- Keeps dust out of a warm oil tank under a loose lid. The tank is vented, so there is no pressure to hold.
- The tank's opening is 173 x 126.5 mm with 8.5 mm corners. A ledge 2 mm wide and 1.2 mm deep runs round it, open to the inside.
- The lid is flat and weighs about 0.4 kg; nothing else presses it down. A rim under it, 172.4 x 125.9 mm outside with 8.2 mm corners, hangs 2 mm into the opening.
- Up to 80 °C, with oil vapour and alcohol. Taken out for washing.
- 150 a year.

The lid's weight is about 4 N on a loop some 600 mm long, far too little to squeeze rubber. So I do not rely on compression: the ring only has to stand higher than the metal, so that the lid lies on it all round.

Silicone sheet of 1.5 mm in the 1.2 mm ledge stands 0.3 mm proud. It takes the heat and stays soft. Cutting the loop by laser needs no die and leaves no joint.

The loop is cut to stretch round the lid's rim: 167.4 x 122.2 mm inside, 3% less than the rim, with 8 mm corners and a band 1.8 mm wide. On the rim it measures about 176 x 129.5 mm outside. It then clears the ledge's wall by about 0.5 mm on every side, and 1.5 mm of the band lies on the ledge. The ring takes up 1.5 of the rim's 2 mm of height. It comes off with the lid, and pulls off by hand for washing.

A ring that fills the ledge and lies loose in it is too big when hot. Silicone outgrows the aluminium tank by some 0.00023 per kelvin, so from 20 to 80 °C a long side of 176.8 mm gains 176.8 x 60 x 0.00023 = 2.4 mm, and the ledge has 0.2 mm to spare. Once the lid is lifted off a warm tank, such a ring bows up or into the opening, and the lid can pinch it on its way back. Round the rim, the heat only takes up 1.4% of the 3% stretch, so the ring stays tight.

The part in OpenSCAD (millimetres):

```openscad
// Lid gasket.

$fn = 96;

CORD = 1.5;
TANK_FRONT = -140;
TANK_Z = [29, 87];
TANK_WALL = 3.5;
TANK_REAR = -10;  // inside
GASKET_SEAT = [2, 1.2];
LID_Y = (TANK_FRONT + TANK_WALL + TANK_REAR) / 2;
// inside and its corners, 3% less than the lid's rim; the band's width
GASKET_LOOP = [167.4, 122.2];
GASKET_R = 8;
GASKET_W = 1.8;

module gasket_loop(grow = 0) {
    translate([0, LID_Y])
        offset(r = GASKET_R + grow)
            square(GASKET_LOOP - 2 * [GASKET_R, GASKET_R], center = true);
}

// Keeps dust out of the vented tank, whose rim is at z = 87. The lid lies on it by its own weight, up to 0.3 above that rim
// Drawn as cut; it is stretched round the rim under the lid, so that it stays tight when hot
module gasket() {
    translate([0, 0, TANK_Z[1] - GASKET_SEAT[1]])
        linear_extrude(height = CORD)
            difference() {
                gasket_loop(GASKET_W);
                gasket_loop();
            }
}

gasket();
```
